- Shows whether a factory-tested fibre cassette has been opened. Two are fitted to each cassette, 80,000 a year.
- Datum: the upper outer edge of the cassette's sloping shoulder, at the middle of the label's place.
- The edge is rounded to R0.8. The straight part of the shoulder runs at least 12 either way.
- Inward from the edge, the cover's top is flat for 11.
- Down from the edge, the cover is 2 thick; below that seam the base's side wall goes on to 18.5 and leans in by 1 degree.
- Both surfaces are moulded black PC-ABS, clean and dry.
- No load beyond handling; −20 to +70 °C. A technician should notice it at a glance, and it must not catch on neighbouring cassettes.

The seam is on the side wall, 2 mm below the edge, so a label on top alone would seal nothing. This one folds over the edge: 8.5 mm sticks to the cover's top and 16 mm runs down the wall, which leaves about 14 mm on the base. Lifting the cover means cutting or peeling it.

It is white tamper-evident PET film, 0.08 thick, which stands out on the housing and adds almost nothing to its outline. The fold follows the R0.8 edge, so the film is not creased sharply and has less tendency to lift there.

At 20 wide it stays within the straight part of the shoulder and bends in one direction only. The blank is a plain rectangle, die-cut from sheet. A patient hand can peel plain film off whole and stick it back, and then nothing shows that the cassette was opened. This film leaves the word VOID on the housing when it is peeled. The word is repeated closely enough to show even if only the 8.5 mm on top is lifted. The label shows opening but does not prevent it.

The part in CadQuery (millimetres):

```python
"""Seal label. A label folded over the shoulder's edge; origin at that edge, on the cover's top."""

from math import radians, tan
import cadquery as cq

DRAFT = 1
EDGE_R = 0.8
FILM = 0.08  # white tamper-evident PET, which leaves VOID on the housing when peeled
SEAL_W = 20
SEAL_TOP = 8.5
SEAL_SIDE = 16


def slope(angle):
    return tan(radians(angle))


lean = SEAL_SIDE * slope(DRAFT)
section = (
    cq.Sketch()
    .polygon(
        [
            (-SEAL_TOP, 0),
            (0, 0),
            (-lean, -SEAL_SIDE),
            (FILM - lean, -SEAL_SIDE),
            (FILM, FILM),
            (-SEAL_TOP, FILM),
            (-SEAL_TOP, 0),
        ]
    )
    .vertices(cq.selectors.NearestToPointSelector((0, 0, 0)))
    .fillet(EDGE_R)
    .reset()
    .vertices(cq.selectors.NearestToPointSelector((FILM, FILM, 0)))
    .fillet(EDGE_R + FILM)
    .reset()
)
seal = cq.Workplane("XZ").placeSketch(section).extrude(SEAL_W / 2, both=True)

result = seal
```
